- Houses the sliding eyepiece tube of a telescope and its friction drive. Datum: the mounting face (z = 0) and the tube's axis.
- Mounting: a 93 mm round seat with three M3 threads at 40.5 mm radius. The angle must be adjustable.
- Eyepiece tube: 55 mm in diameter, with a flat 26.7 mm out on the -x side, touching only its rollers and the drive shaft. A 62 mm collar on it comes down to z = 45.
- Two roller bars, 8 x 36 mm, at ±38° from +x, centred at z = 21. Their backs are 32.8 mm from the axis, their rollers reach 33.5 mm, and each has an M3 thread at z = 16.
- Drive shaft: 5 mm, with a 4.2 mm waist that bears on the flat, crosswise, 28.8 mm out on the -x side at z = 19. An 18 mm presser slides in behind it, under a 36 x 28 mm cover 37.5 mm out, with screws at ±13.5 and ±9.5 mm.
- The presser pushes with up to 190 N.
- Outdoors. 3,000 a year.

The drive pushes the tube against the two roller bars, so one stiff shell must tie both sides together. I choose die-cast A380, 73 mm outside and 44 mm high, 1 mm short of the collar, with machining only at the fits.

The 66 mm bore seats the bars on their edges. The rollers reach past it, so a 10 mm groove behind each bar, milled with the bore, gives them 0.5 mm of room. A 4 mm lip closes the top; its 57.2 mm hole clears the tube by 1.1 mm all round.

On the -x side a boss is milled flat at 37.5 mm for the cover. A 5.2 mm slot across it guides the shaft, and an 18.2 mm bore guides the presser, so the drive goes in from outside.

The 88 mm flange has three clearance holes, with an M3 thread 8° beside each. Set screws there push while the mounting screws pull, which squares the focuser. Countersunk holes at z = 16 take the bar screws.

The model, in CadQuery:

```python
"""Focuser body."""

import math
import cadquery as cq

BODY_D, BODY_H, BODY_BORE, BODY_LIP, BODY_FLANGE_D, BODY_FLANGE_T, BODY_SCREW_R = 73, 44, 66, 4, 88, 4, 40.5
DRAW_D = 55
DRAW_FLAT = 26.7
LIP_BORE = DRAW_D + 2.2  # clears the drawtube, which touches only the four rollers and the drive shaft
SHAFT_D = 5
WAIST_D = 4.2
SHAFT_Z = 19
SHAFT_X = DRAW_FLAT + WAIST_D / 2
BOSS_X, COVER_L, COVER_W, COVER_SCREWS = 37.5, 36, 28, (13.5, 9.5)
SADDLE_D = 18
SADDLE_SEAT = 8.5
SLOT_PLAY = 0.2
SLOT_DEPTH = BOSS_X - SHAFT_X + SHAFT_D / 2 + 0.5
ROLLER_D = 6
TRACK_A = 38
TRACK_Z = 21
TRACK_SCREW = -5
GROOVE_D, GROOVE_PLAY = 10, 0.5  # a groove behind each roller bar clears its rollers
GROOVE_R = (DRAW_D - GROOVE_D) / 2 + ROLLER_D + GROOVE_PLAY
BOSS = cq.Plane(origin=(-BOSS_X, 0, SHAFT_Z), xDir=(0, -1, 0), normal=(-1, 0, 0))

lip, reach = BODY_H - BODY_LIP, BOSS_X + 1

# flanged shell, rounded at the flange root and the top
body = (
    cq.Workplane("XZ")
    .polyline([
        (0, 0),
        (BODY_FLANGE_D / 2, 0),
        (BODY_FLANGE_D / 2 - 0.1, BODY_FLANGE_T),
        (BODY_D / 2, BODY_FLANGE_T),
        (BODY_D / 2 - 0.6, BODY_H),
        (0, BODY_H),
    ])
    .close()
    .revolve(360, (0, 0, 0), (0, 1, 0))
)
body = body.edges("%CIRCLE").edges(cq.selectors.RadiusNthSelector(1)).fillet(0.8)
body = body.edges(">Z").fillet(5)

# drafted boss for the drive shaft
boss_outline = cq.Sketch().rect(reach / 2, COVER_L + 2).vertices().fillet(2)
boss = (
    cq.Workplane("XY", origin=(-0.75 * reach, 0, BODY_FLANGE_T))
    .placeSketch(boss_outline)
    .extrude(SHAFT_Z + COVER_W / 2 - BODY_FLANGE_T, taper=1)
)
body = body.union(boss)

# bore, tapered lip and roller grooves
lip_bore = cq.Solid.makeCone(LIP_BORE / 2, LIP_BORE / 2 + 0.3, BODY_LIP, pnt=cq.Vector(0, 0, lip))
body = body.cut(cq.Workplane(obj=lip_bore))
body = body.cut(cq.Workplane("XY").circle(BODY_BORE / 2).extrude(lip))
body = body.cut(
    cq.Workplane("XY").polarArray(GROOVE_R, -TRACK_A, 2 * TRACK_A, 2).circle(GROOVE_D / 2).extrude(lip)
)

# cover face, saddle seat and shaft slot
body = body.cut(cq.Workplane(BOSS).box(2 * COVER_L, COVER_W + 1, 2, centered=(True, True, False)))
body = body.cut(cq.Workplane(BOSS).circle((SADDLE_D + SLOT_PLAY) / 2).extrude(-SADDLE_SEAT))
body = body.cut(cq.Workplane(BOSS).box(BODY_D, SHAFT_D + SLOT_PLAY, 2 * SLOT_DEPTH))

# cover taps
body = (
    body.copyWorkplane(cq.Workplane(BOSS))
    .rarray(2 * COVER_SCREWS[0], 2 * COVER_SCREWS[1], 2, 2)
    .hole(3, 8.5)
)

# flange holes and taps
flange = cq.Workplane("XY", origin=(0, 0, BODY_FLANGE_T))
body = body.copyWorkplane(flange).polarArray(BODY_SCREW_R, 0, 360, 3).hole(3.4, BODY_FLANGE_T)
body = body.copyWorkplane(flange).polarArray(BODY_SCREW_R, 8, 360, 3).hole(3, BODY_FLANGE_T)

# countersunk track holes, started just outside the curved wall
track_r = BODY_D / 2 + 0.1
for s in (-1, 1):
    a = math.radians(s * TRACK_A)
    track = cq.Plane(
        origin=(track_r * math.cos(a), track_r * math.sin(a), TRACK_Z + TRACK_SCREW),
        xDir=(-math.sin(a), math.cos(a), 0),
        normal=(math.cos(a), math.sin(a), 0),
    )
    body = body.copyWorkplane(cq.Workplane(track)).cskHole(3.4, 6.7 + 0.8, 90, 5.4)

result = body
```
